The top cover of a surgical robot's cart keeps spills off the electrics; 100 a year. Heights are from the floor and x runs rearward from the arm's vertical axis. A turning disc of 150 mm passes the cover there, under a rim at 992 mm. A nose cover closes the front up to x = 4, with a foam strip in the seam. Side panels stand 139.5 mm to each side at x = 0 and spread by 10°; the rear door ends at 843 mm. A handle is clamped on a plane that rises at 7.5° from 883 mm at x = 0, through 16 mm steel spacers, bedded in silicone, at (414, ±189) and (523, ±208) along that plane. Grommets need holes of 42 mm at (386, 0) for a post, and 17 mm at (152, 62) and 30 mm at (372, -50) for leads.

A large, smooth shell at 100 a year suits vacuum forming: ABS, drawn into a hollow, one-sided tool that sets its outside, then trimmed, drilled and painted. The shell has about 0.44 m² on a plan of 0.23 m², so a mean wall of 3 mm needs a sheet of 3 x 0.44 / 0.23, about 6 mm. Forming asks for rounded edges and for draft, here 1.3° on the rim, which comes down to 845 mm, just above the door.

A raised spine carries the arm's opening and the post's hole at up to 990 mm. Behind x = 60 its top falls by 3° toward the rear, so spills run off. The shoulders beside it follow the handle's 7.5°. Where they meet the spine, a formed sheet couldn't follow a sharp corner cleanly, so the corner has a radius of 5 mm outside and, with the wall of 3 mm, 8 mm inside. The same 5 mm is asked of the nose cover's designer: if that corner stayed sharp, the two edges would hardly overlap on the foam there.

The arm's opening is 156 mm, 3 mm clear of the disc. It is cut through by the front edge at x = 6.2, so the arm can come in from the front; the edge leaves 2.2 mm for the foam.

The handle's four holes are 17 mm, so the steel spacers take the bolts' pull. Clamped directly, the ABS would creep and the bolts would slacken. So each spacer must be at least as long as the wall at its hole, which forming leaves uneven: measure it on the first shell.

CAD program (FreeCAD, mm):

```python
"""Deck."""

import math
import FreeCAD as App
import Part
from FreeCAD import Vector

DECK = 990  # floor to the deck at the arm
SKIN = 3  # wall of the formed covers
GAP = 2  # between covers
TAPER = 10  # each side spreads toward the rear by this angle
SLOPE = 7.5  # the body's shoulders rise toward the rear


class BODY:
    front = -118
    rear = 604
    top = 883
    half = 138
    nose_r = 203
    rear_r = 16
    bow_r = 400
    edge_r = 5
    seam = 5
    deck_rim = 845
    draft = 1.3
    pivot = 860


class SPINE:
    tip = -114
    half = 101
    end = 426
    waist = 104
    foot = 700
    foot_half = 109
    foot_waist = 260
    foot_end = 465
    ridge = 60
    rise = 1.3
    fall = 3
    edge_r = 7
    nose = 110
    opening = 156
    root_r = 5  # the outside radius where the spine meets the shoulders


class HANDLE:
    front = 375
    inset = 22
    bolts = (40, 150)
    spacer = 16


class POST:
    x = 386


class GROMMETS:
    seats = ((152, 62), (372, -50))
    holes = (17, 30)
    post_hole = 42


class SEAM:
    gap = 2.2  # between nose cover and deck


def cos(degrees):
    return math.cos(math.radians(degrees))


def tan(degrees):
    return math.tan(math.radians(degrees))


def outline(points, y):
    """A closed upright wire at y through (x, z) or (x, z, corner radius)."""
    corners = [Vector(p[0], y, p[1]) for p in points]
    rounds = []
    for i, corner in enumerate(corners):
        radius = points[i][2] if len(points[i]) > 2 else 0
        before = (corners[i - 1] - corner).normalize()
        after = (corners[(i + 1) % len(corners)] - corner).normalize()
        half = before.getAngle(after) / 2
        reach = radius / math.tan(half)
        middle = corner + (before + after).normalize() * (radius / math.sin(half) - radius)
        rounds.append((corner + before * reach, middle, corner + after * reach))
    edges = []
    for i, (start, middle, end) in enumerate(rounds):
        edges.append(Part.LineSegment(rounds[i - 1][2], start).toShape())
        if len(points[i]) > 2:
            edges.append(Part.Arc(start, middle, end).toShape())
    return Part.Wire(edges)


def place(x, y, z, axis=Vector(0, 0, 1), angle=0):
    return App.Placement(Vector(x, y, z), App.Rotation(axis, angle))


def drill(part, cuts):
    """Takes the holes out of the part, each downward from its place."""
    holes = []
    for places, d, depth in cuts:
        for at in places:
            hole = Part.makeCylinder(d / 2, depth, Vector(0, 0, -depth))
            holes.append(hole.transformed(at.toMatrix()))
    return part.cut(holes)


SLOPE_AT = place(0, 0, BODY.top, Vector(0, 1, 0), -SLOPE)  # z = 0 is the sloping top of the body


def shoulder_z(x, inset=0):
    """Height of the body's sloping top at x."""
    return BODY.top + x * tan(SLOPE) - inset / cos(SLOPE)


def side_y(x, inset=0):
    """Half width of the blue body at x."""
    return BODY.half + x * tan(TAPER) - inset / cos(TAPER)


def smooth_curve(far_half, spans, z):
    """A cubic curve, symmetric about y = 0, through the poles of its far half and their mirror image."""
    poles = far_half + [(x, -y) for x, y in far_half[::-1]]
    knots = [0.0]
    for span in spans:
        knots.append(knots[-1] + span)
    mults = [4] + [2] * (len(spans) - 1) + [4]
    curve = Part.BSplineCurve()
    curve.buildFromPolesMultsKnots([Vector(x, y, z) for x, y in poles], mults, knots, False, 3)
    return curve.toShape()


def spine_plan(half, waist, end, inset, z):
    """Plan of the raised spine: a blunt nose round the arm, then spreading flanks and a round end."""
    tip, half, end, widest = SPINE.tip + inset, half - inset, end - inset, end - SPINE.nose
    waist -= inset * math.hypot(1, (SPINE.foot_waist - SPINE.waist) / (DECK - SPINE.foot))
    bend = (end - 40 - widest) / (widest - 220)  # span of the round end's quarter for a flank of 1
    flanks = smooth_curve([(0, half), (120, half + 6), (220, waist), (end - 40, waist), (end, waist * 0.6)], [1, bend, bend, 1], z)
    nose = smooth_curve([(0, half), (tip * 0.55, half - 3), (tip, half * 0.42)], [1, 1], z)
    return Part.Wire([flanks, nose])


def wedge(inset, low, draft=0):
    """The room between the side panels from low upward, less inset."""
    front, rear, top = -200, 700, DECK + 50
    low_y, top_y = [side_y(front, inset - (BODY.pivot - z) * tan(draft)) for z in (low, top)]
    profile = Part.makePolygon([
        Vector(front, -600, low),
        Vector(front, low_y, low),
        Vector(front, top_y, top),
        Vector(front, -600, top),
        Vector(front, -600, low),
    ])
    far = Part.Face(profile).extrude(Vector(rear - front, (rear - front) * tan(TAPER), 0))
    return far.common(far.mirror(Vector(0, 0, 0), Vector(0, 1, 0)))


def room(front, low):
    """Everything behind front and above low."""
    return Part.makeBox(700, 800, 300, Vector(front, -400, low))


def spine_body(inset):
    s, top = SPINE, DECK - inset
    spine = Part.makeLoft([
        spine_plan(s.foot_half, s.foot_waist, s.foot_end, inset, s.foot),
        spine_plan(s.half, s.waist, s.end, inset, DECK + 1),
    ], True, True)
    roof = [(s.foot_end + 20, top - (s.foot_end + 20 - s.ridge) * tan(s.fall)), (s.ridge, top, 600 - inset), (s.tip - 20, top - (s.ridge - s.tip + 20) * tan(s.rise))]
    side = outline([(s.tip - 20, 600), (s.foot_end + 20, 600)] + roof, -400)
    spine = spine.common(Part.Face(side).extrude(Vector(0, 800, 0)))
    rim = [e for e in spine.Edges if e.BoundBox.ZMin > DECK - 40 and e.BoundBox.XLength > 1]
    spine = spine.makeFillet(s.edge_r - inset, rim)
    return spine.common(wedge(12, 0))


def roof_z(x):
    """Height of the spine's top behind its ridge."""
    return DECK - (x - SPINE.ridge) * tan(SPINE.fall)


def blue_body(inset, low, draft):
    """The solid body between the side panels from low upward, less inset all over."""
    reach = 300

    def rear(z):
        return BODY.rear - inset + (BODY.pivot - z) * tan(draft)

    corner = rear(shoulder_z(BODY.rear, inset))
    profiles = []
    for y in (-reach, 0, reach):
        front = BODY.front + inset + y * y / (2 * BODY.bow_r)
        profiles.append(outline([(front, 0), (rear(0), 0), (corner, shoulder_z(corner, inset), BODY.rear_r - inset), (front, shoulder_z(front, inset), BODY.nose_r - inset)], y))
    body = Part.makeLoft(profiles, True, False, False, 8)
    body = body.common(wedge(inset, low, draft))
    edges = [e for e in body.Edges if abs(e.CenterOfMass.y) > 50 and e.CenterOfMass.z > low + 1]
    body = body.makeFillet(BODY.edge_r - inset, edges)
    return body.fuse(spine_body(inset))


def deck_body(inset):
    """The body behind the seam, with a radius along the spine's foot that a formed sheet can follow."""
    low = BODY.deck_rim - 20 - inset
    body = blue_body(inset, low, BODY.draft).common(room(BODY.seam, low))
    root = []
    for e in body.Edges:
        c = e.CenterOfMass
        inner = e.BoundBox.XLength > 30 and abs(c.y) < side_y(c.x) - 20
        if inner and BODY.deck_rim < c.z < shoulder_z(c.x) + 1:
            root.append(e)
    return body.makeFillet(SPINE.root_r + inset, root)


ARM_OPENING = ([place(0, 0, DECK + 1)], SPINE.opening, 4 * SKIN)
LEG_AT = {s: SLOPE_AT * place(HANDLE.front, s * side_y(HANDLE.front, HANDLE.inset), 0, Vector(0, 0, 1), s * TAPER) for s in (-1, 1)}
GROMMET_AT = [place(x, y, roof_z(x), Vector(0, 1, 0), SPINE.fall) for x, y in GROMMETS.seats]


def handle_bolts(z):
    return [leg * place(x, 0, z) for leg in LEG_AT.values() for x in HANDLE.bolts]


def deck_cuts():
    x, y = GROMMETS.seats[1]
    return [
        ARM_OPENING,
        ([place(POST.x, 0, roof_z(POST.x) + 2)], GROMMETS.post_hole, 3 * SKIN),
        ([GROMMET_AT[0] * place(0, 0, SKIN)], GROMMETS.holes[0], 3 * SKIN),
        ([place(x, y, roof_z(x) + 2)], GROMMETS.holes[1], 3 * SKIN),
        (handle_bolts(SKIN), HANDLE.spacer + 1, 3 * SKIN),
    ]


DECK_FRONT = BODY.seam - GAP / 2 + SEAM.gap


def make_deck():
    deck = deck_body(0).common(room(DECK_FRONT, BODY.deck_rim))
    deck = deck.cut(deck_body(SKIN))
    return drill(deck, deck_cuts())


result = make_deck()
Part.show(result)
```
